- Locks a drone's folding arm for flight, by hand, and frees it again.
- Datum: the root of a cone on the hinge, 36 across, which narrows outward along the arm at 5° a side. The fixed ears form part of this cone up to 10.5 from the datum; the arm's tongue forms the rest, up to 11, and lies 0.04 a side deeper, so that the ears bear first.
- The arm carries an external M33 × 2 thread from 14 to 30.5, with a 1.3 chamfer at its outer end. Beyond it lies a 30 mm tube.
- A screw head on the tube, its near side 37.2 from the datum, is the end stop. Undone, the part must clear the ears and stay on its thread.
- A 100 N side push at the rotor puts about 1.45 kN across the cone.
- Used outdoors, with wet or gloved hands, at every folding.
- 400 a year.

One ring has to centre two aluminium parts and squeeze them together, so cone and thread must share an axis. I turn both in one chucking, from 7075-T6 tube. Hard anodising keeps the sliding faces from galling.

The sleeve is 40 across and 24 long. Its cone is 10.5 long at 5° a side and meets the ears with the mouth 1 mm short of the cone's root. Closing them onto the tongue takes up about 0.5 of that, so that it tightens on the taper and never on the shoulder. A 34 mm relief follows, where the threading tool runs in, and then 9.5 mm of M33 × 2.

The wall is about 2.1 at the cone's mouth and 3.5 over the thread. The length leaves 12.2 of travel from first touch to the screw head, about six turns. There the mouth stands 2.7 beyond the ears' tips, and about 0.7 of a turn of full thread still holds, so the sleeve cannot get lost.

The outside is knurled for wet hands.

CAD program (CadQuery, mm):

```python
"""Lock sleeve. Its mouth is at z = 0, 1 mm outward from the datum when it meets the ears; z points outward along the arm. The knurl on the outside is not drawn."""

import math
import cadquery as cq

LEAD_IN = 0.5
BARREL_D = 36
HEAD_FRONT = 6.5
LOCK_X, LOCK_D, LOCK_L = 7.5, 40, 24  # 40 across, against 36 at the cone's root, leaves a wall round cone and thread
LOCK_THREAD = 33
LOCK_CONE_L = 10.5
LOCK_RELIEF = 4
CONE_ANGLE = 5
CONE_SLOPE = math.tan(math.radians(CONE_ANGLE))


def section(*points):
    """Half the section of a turned piece, as (radius, z)."""
    return cq.Workplane("XZ").polyline(points).close()


def cone_r(run):
    """The lock's cone, this far from its root."""
    return BARREL_D / 2 - run * CONE_SLOPE


mouth, outside, c = LOCK_X - HEAD_FRONT, LOCK_D / 2, LEAD_IN
throat, thread_start = cone_r(mouth + LOCK_CONE_L), LOCK_CONE_L + LOCK_RELIEF
sleeve = section(
    (cone_r(mouth + c) + c, 0),
    (outside - c, 0),
    (outside, c),
    (outside, LOCK_L - c),
    (outside - c, LOCK_L),
    (LOCK_THREAD / 2, LOCK_L),
    (LOCK_THREAD / 2, thread_start),
    (throat, thread_start - throat + LOCK_THREAD / 2),
    (throat, LOCK_CONE_L),
    (cone_r(mouth + c), c),
).revolve(360, (0, 0, 0), (0, 1, 0))

result = sleeve
```
